This is the floor and back of a box for sampling instruments, 170 wide (x), 160 deep (y) and 200 high, hung under a drone. Datum: middle of the floor's underside; the back is at y = 80.

A one-piece cover closes the front and both sides, with inner faces at y = -78.5 and x = ±83.5. It must come off forward while the box hangs: it lifts 21.5 mm to clear the gas tubes, then slides. Six M3 screws hold it to the floor's flanges, all at z = 12: two in front at x = ±60, and two on each side at y = -55 and 30. The lid fastens to the back at x = ±60, z = 189, with M3. Under the floor, a canister carrier has M4 threads on the x and y axes, 55 and 69 mm from the middle. Pillars stand at x = ±70, y = ±66, also M4.

Four 1.6 mm gas tubes leave at z = 23 through the middle of each side; they arrive from 20 mm above. The back also holds a rocker switch (19.2 x 12.9), an aerial jack (6.5), two 8 mm sockets and, at x = -35, z = 124, a straight 3.2 mm air inlet in a grommet. The full load is 4 kg at 3 g. Build rate: 60 a year.

If floor and back are one sheet, everything wired or piped stays in place when the cover comes off, and no joint carries the load between them. I use 1.5 mm 5052-H32, which bends cleanly at a 1.5 mm inside radius: laser-cut, then folded.

The back rises the full 200 mm. The floor has 30 mm flanges at front and sides, which stiffen it and take the cover's screws. At this thickness a thread would hold little, so six 4.2 mm holes take press nuts. The side flanges stand 0.4 mm inside the cover to allow for scatter in the bends and paint, and they stop at y = 42, well short of the back's bend.

The gas tubes come down from above, so the flanges have open notches, 4 mm wide, and the back has a slot from z = 21 to 45. Round holes could not be entered.

The panel openings are all in the back, cut in the same laser pass as the M4 clearance holes in the floor.

The model, in build123d:

```python
"""Box chassis."""

import math
from build123d import *

CLEAR = {2.5: 2.9, 3: 3.4, 4: 4.5}
CLINCH_HOLE = 4.2
BOX_W, BOX_D, BOX_H, BOX_Z, SHEET, BEND_R = 170, 160, 200, 212, 1.5, 1.5
FLOOR_FLANGE = 30
BOX_GAP = 0.4
SIDE_FLANGE_END = 42  # the floor's side flanges stop short of the back wall's bend
LOW_SCREW_Z, LID_SCREW_Z, FRONT_SCREW_X, SIDE_SCREW_Y = 12, 189, 60, 55
LINE_Z = 235
LINE_HOLE = 4
SHELF_DROP = 20
TAB_SCREWS = (55, 69)
PILLARS = [(x, y) for x in (-70, 70) for y in (-66, 66)]
SHELF_Z = 356
SWITCH_AT, ANTENNA_AT, PORT_AT, JACK_AT = (-46, 168), (55, 166), (55, 105), (-55, 105)  # x and height on the back wall
MANIFOLD = (110, 20, 30)
GALLERY_Z = 10
MANIFOLD_Z = SHELF_Z - MANIFOLD[2]
INLET_X = -35
INLET_Z = MANIFOLD_Z + GALLERY_Z
INLET_HOLE = 6.5
CAN_ANGLES = (180, 270, 90, 0)  # directions in which the carrier's threads lie
Z, X, Y = (0, 0, 1), (1, 0, 0), (0, 1, 0)


def polar(r, angle):
    return r * math.cos(math.radians(angle)), r * math.sin(math.radians(angle))


def turned(point, angle):
    c, s = polar(1, angle)
    return (point[0] * c - point[1] * s, point[0] * s + point[1] * c, *point[2:])


def around(points, angles):
    return [turned(p, a) for a in angles for p in points]


def both_sides(half):
    """An outline from its right half."""
    return [*half, *[(-p[0], *p[1:]) for p in reversed(half)]]


def rounded_path(corners, closed):
    """Lines through corners, each (point, radius), joined by arcs."""
    edges, ends = [], []
    for k, (p, r) in enumerate(corners):
        if not r:
            ends.append((p, p))
            continue
        a, b = (corners[k - 1][0] - p).normalized(), (corners[(k + 1) % len(corners)][0] - p).normalized()
        half = math.acos(a.dot(b)) / 2
        ends.append((p + a * (r / math.tan(half)), p + b * (r / math.tan(half))))
        edges.append(Edge.make_three_point_arc(ends[-1][0], p + (a + b).normalized() * (r / math.sin(half) - r), ends[-1][1]))
    edges += [Edge.make_line(a[1], b[0]) for a, b in zip(ends, ends[1:] + ends[:closed]) if (a[1] - b[0]).length > 1e-6]
    return Wire(edges)


def outline(*corners):
    """A face in XY from corners (x, y) or (x, y, radius)."""
    face = Face(rounded_path([(Vector(c[0], c[1]), c[2] if len(c) > 2 else 0) for c in corners], True))
    return face if face.normal_at().Z > 0 else -face


def drill(at, along, d, depth):
    add(Solid.make_cylinder(d / 2, depth, Plane(at, z_dir=along)), mode=Mode.SUBTRACT)


def block(x, y, z, mode=Mode.ADD):
    """A box between the bounds x, y and z."""
    add(Solid.make_box(x[1] - x[0], y[1] - y[0], z[1] - z[0], Plane((x[0], y[0], z[0]))), mode=mode)


def span(width, middle=0):
    return middle - width / 2, middle + width / 2


BEND_OUT = BEND_R + SHEET
INNER_X, INNER_Y = BOX_W / 2 - SHEET, BOX_D / 2 - SHEET
SIDE_X = INNER_X - BOX_GAP  # outer face of the side flanges, and edge of the back wall
FLAT_X, FLAT_Y = SIDE_X - BEND_OUT, INNER_Y - BEND_OUT  # flat of the floor and the lid
FLANGE_X, FLANGE_Y = FLAT_X - 1.5, FLAT_Y - 1.5 - BOX_GAP  # half the length of their flanges


def flange(angle, face, half, height):
    """A flange that stands up from the sheet at z = 0; its outer face lies at face along the direction angle."""
    section = outline((face - BEND_OUT, 0), (face, 0, BEND_OUT), (face, height), (face - SHEET, height), (face - SHEET, SHEET, BEND_R), (face - BEND_OUT, SHEET))
    extrude(Rot(0, 0, angle) * (Plane.XZ * section), half, both=True)


def wall_hole(x, y, z, d):
    """A hole in the wall or flange that stands at x or y."""
    along = X if abs(x) > abs(y) else Y
    drill(Vector(x, y, z) - Vector(along) * 2 * SHEET, along, d, 4 * SHEET)


def low_screws():
    return [(x, -INNER_Y, LOW_SCREW_Z) for x in span(2 * FRONT_SCREW_X)] + [(x, y, LOW_SCREW_Z) for x in (-INNER_X, INNER_X) for y in (-SIDE_SCREW_Y, 30)]


def lid_screws():
    return [(x, y, LID_SCREW_Z) for x in (-INNER_X, INNER_X) for y in span(2 * SIDE_SCREW_Y)] + [(x, INNER_Y, LID_SCREW_Z) for x in span(2 * FRONT_SCREW_X)]


def tab_screws():
    return around([(r, 0) for r in TAB_SCREWS], CAN_ANGLES)


with BuildPart() as chassis:
    block(span(2 * FLAT_X), (-FLAT_Y, BOX_D / 2 - BEND_OUT), (0, SHEET))
    flange(270, INNER_Y, FLANGE_X, FLOOR_FLANGE)
    flange(90, BOX_D / 2, FLANGE_X, BOX_H)
    block(span(2 * SIDE_X), (INNER_Y, BOX_D / 2), (2 * BEND_OUT, BOX_H))
    for angle in (0, 180):
        flange(angle, SIDE_X, FLANGE_Y, FLOOR_FLANGE)
        block(sorted((polar(FLAT_X, angle)[0], polar(BOX_W, angle)[0])), (SIDE_FLANGE_END, FLAT_Y), (0, FLOOR_FLANGE), Mode.SUBTRACT)
    for x, y in tab_screws() + PILLARS:
        drill((x, y, 0), Z, CLEAR[4], SHEET)
    for x, y, z in low_screws():
        wall_hole(x, y, z, CLINCH_HOLE)
    for x, y, z in lid_screws()[4:]:
        wall_hole(x, y, z, CLEAR[3])
    # the gas lines come down from above, into notches of the flanges and through a slot of the back wall
    way = Pos(0, LINE_Z - BOX_Z + SHELF_DROP / 2) * outline(*both_sides([(LINE_HOLE / 2, z, LINE_HOLE / 2) for z in span(SHELF_DROP + LINE_HOLE)]))
    for plane in (Plane.XZ, Plane.YZ):
        extrude(plane * way, BOX_W, both=True, mode=Mode.SUBTRACT)
    wall_hole(INLET_X, INNER_Y, INLET_Z - BOX_Z, INLET_HOLE)
    block(span(19.2, SWITCH_AT[0]), (INNER_Y, BOX_D), span(12.9, SWITCH_AT[1]), Mode.SUBTRACT)  # snap-in rocker, 19.2 x 12.9
    wall_hole(ANTENNA_AT[0], INNER_Y, ANTENNA_AT[1], 6.5)  # SMA bulkhead
    wall_hole(PORT_AT[0], INNER_Y, PORT_AT[1], 8.2)  # M8 sensor socket
    wall_hole(JACK_AT[0], INNER_Y, JACK_AT[1], 8.2)  # 5.5 x 2.1 charging jack

result = chassis.part
```
